- Carries the name and data of a prosthetic foot, where fitting staff can read them with the shell off.
- Datum: the forefoot screws' line, measured rearwards along the upper face of a carbon spring.
- Free field: from the 17.5 mm washers, which end 8.8 mm behind the datum, to a 4.5 mm hole 93 mm behind it.
- Sideways: between a slot edge 1 mm from the centreline and the spring's edge at 27.5 mm.
- The face is hollow along its length, with radii of 176 and then 86 mm, and flexes at each step.
- Sweat and wiping.
- 1,500 a year.

The field is long and narrow, so the label is a strip of 79 × 22 mm. It starts 10 mm behind the screws' line, just clear of the washer, and ends 89 mm behind it. Sideways it lies 4 to 26 mm from the centreline. That leaves 3 mm to the slot and 1.5 mm to the spring's edge, where a lifted border would start to peel.

PET film 0.2 mm thick follows the hollow face when pressed on, bends with the spring without stiffening it, and stands sweat and wiping.

A rectangle in self-adhesive film needs only a steel-rule die.

CAD program (build123d, mm):

```python
"""Label. Plain film, as it lies on the inner leaf, the carbon spring that carries it.

The origin is on the spring's face, at the middle of the label's front edge: 10 mm behind the forefoot screws' line
and 15 mm to the side of the spring's centreline. x runs rearwards along the face there, and z points away from the spring.
"""

from collections import namedtuple
from math import cos, degrees, radians, sin
from build123d import *

INNER_T = 4
OUTER_T = 5                    # at the forefoot clamp
SHIM_T = 0.5
INNER_RUNS = [10, (176, 20), (86, 15), (52, 56)]
SOLE_FLAT = 24
SOLE_R = 260
TOP_TRIM = 60
CLAMP_X, CLAMP_SLOPE = -71, 11          # on the outer leaf's upper face
BOLT_AT = (-3.5, 117.7)                 # midway between the heads, on their bearing plane
SEAT_SLOPE = 15
PLATE_T = 3.42
LABEL_FROM = 10
LABEL_TO = 89
LABEL_W = 22
LABEL_T = 0.2
Run = namedtuple("Run", "start heading length radius")    # radius: 0 if straight, negative if it turns right


def way(angle):
    return Vector(cos(radians(angle)), sin(radians(angle)))


def length_of(runs):
    return sum(run.length for run in runs)


def along(runs, s):
    """The point and the heading at s along a face."""
    run, *rest = runs
    if rest and s > run.length:
        return along(rest, s - run.length)
    if not run.radius:
        return run.start + way(run.heading) * s, run.heading
    heading = run.heading + degrees(s / run.radius)
    return run.start + (way(run.heading + 90) - way(heading + 90)) * run.radius, heading


def end_of(runs):
    return along(runs, length_of(runs))


def course(point, heading, pieces):
    """A face, from its lengths and (radius, turn) pairs."""
    runs = []
    for piece in pieces:
        radius, turn = piece if isinstance(piece, tuple) else (0, 0)
        runs.append(Run(point, heading, radius * radians(abs(turn)) if radius else piece, radius if turn > 0 else -radius))
        point, heading = end_of(runs)
    return runs


def landed(runs, point, heading, last):
    """The face carried on by the arc that meets the line through point at that heading, and by a last piece."""
    start, turned = end_of(runs)
    radius = (point - start).dot(way(heading - 90)) / (1 - cos(radians(heading - turned)))
    return runs + course(start, turned, [(radius, heading - turned), last])


def beside(runs, gap):
    """The parallel face, gap to the left."""
    return [Run(r.start + way(r.heading + 90) * gap, r.heading, r.length * (1 - gap / r.radius) if r.radius else r.length,
                r.radius - gap if r.radius else 0) for r in runs]


def between(runs, first, last):
    """The stretch of a face from first to last along it."""
    stretch, s = [], 0
    for run in runs:
        a, b = max(first - s, 0), min(last - s, run.length)
        if b - a > 1e-6:
            stretch.append(Run(*along([run], a), b - a, run.radius))
        s += run.length
    return stretch


def seen_from(runs, point, heading):
    """The face in a frame that has its origin at point and its x along that heading."""
    return [Run((r.start - point).rotate(Axis.Z, -heading), r.heading - heading, r.length, r.radius) for r in runs]


def draw(runs):
    with BuildLine() as lines:
        for run in runs:
            start, middle, end = (along([run], run.length * k)[0] for k in (0, 0.5, 1))
            if run.radius:
                ThreePointArc(start, middle, end)
            else:
                Line(start, end)
    return lines.edges()


def side_view(upper, lower):
    """The sketch between two faces."""
    with BuildSketch(Plane.XZ) as sketch:
        with BuildLine():
            add(draw(upper + lower))
            Line(upper[0].start, lower[0].start)
            Line(end_of(upper)[0], end_of(lower)[0])
        make_face()
    return sketch.sketch


CLAMP_Z = SOLE_R * (1 - cos(radians(CLAMP_SLOPE))) + SOLE_FLAT * sin(radians(CLAMP_SLOPE)) + OUTER_T * cos(radians(CLAMP_SLOPE))


def in_clamp(height, back=0):
    return Vector(CLAMP_X, CLAMP_Z) + way(CLAMP_SLOPE + 90) * height + way(CLAMP_SLOPE) * back


def in_seat(height):
    return Vector(BOLT_AT) + way(90 - SEAT_SLOPE) * height


def behind(height, pieces):
    """A face from the forefoot screws towards the heel."""
    return course(in_clamp(height), CLAMP_SLOPE, pieces)


def c_face(height, pieces, seat_height):
    """A face of a C-spring, from the forefoot screws up into the adapter."""
    return landed(behind(height, pieces), in_seat(seat_height), 180 - SEAT_SLOPE, TOP_TRIM)


INNER_FACE = c_face(SHIM_T + INNER_T, INNER_RUNS, PLATE_T)
LABEL_SPOT = along(INNER_FACE, LABEL_FROM)
LABEL_UNDER = seen_from(between(INNER_FACE, LABEL_FROM, LABEL_TO), *LABEL_SPOT)

with BuildPart() as label:
    extrude(side_view(beside(LABEL_UNDER, LABEL_T), LABEL_UNDER), amount=LABEL_W / 2, both=True)

result = label.part
```
